Three like tubes rise to the RF electrode of an etcher's platen: two carry 1 l/min of cooling water at up to 4 bar, and the third brings helium at 10 Torr. Each starts on the shoulder of an insulating compression union, which grips an 8 mm outside diameter over the first 14 mm, and ends 142 mm higher in the electrode, at the bottom of a socket 8.1 mm wide and 12 mm deep with a 6.1 mm passage beyond. The electrode is of 6061 aluminium, vacuum brazed from two halves and then aged; the tubes are live with it, stand in air with a free circle of 14 mm round each, and are needed at 120 a year.

The electrode goes through a brazing furnace anyway, so the tubes are brazed into their sockets in the same run. That calls for the same alloy, 6061, which is aged together with the electrode afterwards. It also keeps a second metal out of the joint, where water would start corrosion.

Drawn tube of 8 x 1 mm is sawn to 142 mm and needs no other work. Its outside fits the union, and leaves 0.05 mm all round in the socket for the braze. The 6 mm bore runs on into the 6.1 mm passage almost without a step.

At 1 l/min the water moves at 0.6 m/s (16.7 cm³/s through 0.28 cm²). At 4 bar the wall bears 0.4 x 3/1 = 1.2 MPa, next to nothing. One size for water and helium means one part to stock.

The model, in OpenSCAD:

```openscad
// Coolant tube.

$fn = 96;

COOLANT_TUBE_D = 8;
SOCKET_TOP = 142;
eps = 0.01;

module ring(inside, outside, low, high) {
    translate([0, 0, low])
        difference() {
            cylinder(d = outside, h = high - low);
            translate([0, 0, -eps])
                cylinder(d = inside, h = high - low + 2 * eps);
        }
}

ring(COOLANT_TUBE_D - 2, COOLANT_TUBE_D, 0, SOCKET_TOP);
```
